Inside a robot's base, two lithium cells (14.5 mm across, 50.5 mm long) and a 52 by 42 mm circuit board with four M3 holes 44 by 34 mm apart keep the joint encoders alive, and this part carries them as a drawer behind a lid. From the lid's inner face and the middle of the 56 by 36 mm window that it closes, with 7 mm corners, two blind M3 threads lie 12 mm to each side and 8.5 mm up; everything must draw out through that window, and each cell is held by a loop clamp with one M5 screw. The place is dry and still, the load is about 100 g, and 300 are made a year.

One bent sheet does the job. It is S235, 2.28 mm thick, cut by laser, bent once and zinc plated.

The upright flange is 28 mm high and lies against the lid, with two 3.4 mm holes 22.5 mm above the underside. The floor is 124 mm long, which puts the cells near the lid and the board behind them, its 52 mm side along the tray. At 54 mm wide it leaves 1 mm on each side of the window, and about 0.3 mm where its edges pass the rounded corners.

Loose nuts under a drawer would be awkward to hold, so the floor takes self-clinching parts: four 4.2 mm holes for the board's standoffs and two 6.4 mm holes for M5 nuts. The nuts sit 28 and 44 mm from the flange, staggered so that the two clamps can share the middle of the tray.

Standoffs of this size call for about 6 mm from the middle of a hole to the floor's edge. With the board set across the tray, its holes would lie only 5 mm from the sides, which could bulge into the 0.3 mm at the window's corners, and the window leaves no room for a wider floor. So the board lies lengthwise. That takes 10 mm more floor, but the holes are 10 mm from the sides and 7 mm from the end, and no fixture has to hold the edges while the standoffs are pressed in.

The model, in FreeCAD:

```python
"""Battery tray. Its flange lies on y = 0, against the lid; z = 0 is its underside, 14 mm below the middle of the window."""

import math
import FreeCAD as App
import Part
from FreeCAD import Vector

CLEARANCE = {3: 3.4, 4: 4.5, 5: 5.5, 6: 6.6, 8: 9}


def grid(x, y, about=(0, 0)):
    return [(about[0] + i * x, about[1] + j * y) for i, j in ((1, 1), (-1, 1), (-1, -1), (1, -1))]


TRAY_W, TRAY_L, TRAY_T, TRAY_H = 54, 124, 2.28, 28
TRAY_SCREW_AT = (12, 22.5)  # beside the tray's middle, above its underside
BOARD_AT = (0, -95)
BOARD_HOLES = grid(17, 22)  # the board lies lengthwise, as its standoffs need 6 mm to the floor's edges
CELL_D = 14.5
CELL_CLIPS = [(way * (17.5 - (CELL_D / 2 + 7)), y) for way, y in ((1, -28), (-1, -44))]
STANDOFF_HOLES = [Part.makeCylinder(4.2 / 2, TRAY_T, Vector(x, y, 0)) for x, y in grid(*BOARD_HOLES[0], BOARD_AT)]  # self-clinching, M3
CLINCH_HOLES = [Part.makeCylinder(6.4 / 2, TRAY_T, Vector(x, y, 0)) for x, y in CELL_CLIPS]  # self-clinching, M5
TRAY_HOLES = [
    Part.makeCylinder(CLEARANCE[3] / 2, TRAY_T, Vector(way * TRAY_SCREW_AT[0], -TRAY_T, TRAY_SCREW_AT[1]), Vector(0, 1, 0))
    for way in (1, -1)
]

# the bend's two arcs share a centre
x = -TRAY_W / 2
bend = 2 * TRAY_T
outer = bend * (1 - math.sqrt(0.5))
inner = bend - TRAY_T * math.sqrt(0.5)
section = Part.Wire([
    Part.Arc(Vector(x, -bend, 0), Vector(x, -outer, outer), Vector(x, 0, bend)).toShape(),
    Part.makeLine(Vector(x, 0, bend), Vector(x, 0, TRAY_H)),
    Part.makeLine(Vector(x, 0, TRAY_H), Vector(x, -TRAY_T, TRAY_H)),
    Part.makeLine(Vector(x, -TRAY_T, TRAY_H), Vector(x, -TRAY_T, bend)),
    Part.Arc(Vector(x, -TRAY_T, bend), Vector(x, -inner, inner), Vector(x, -bend, TRAY_T)).toShape(),
    Part.makeLine(Vector(x, -bend, TRAY_T), Vector(x, -TRAY_L, TRAY_T)),
    Part.makeLine(Vector(x, -TRAY_L, TRAY_T), Vector(x, -TRAY_L, 0)),
    Part.makeLine(Vector(x, -TRAY_L, 0), Vector(x, -bend, 0)),
])
tray = Part.Face(section).extrude(Vector(TRAY_W, 0, 0))
tray = tray.cut(TRAY_HOLES + STANDOFF_HOLES + CLINCH_HOLES)

result = tray
Part.show(result)
```
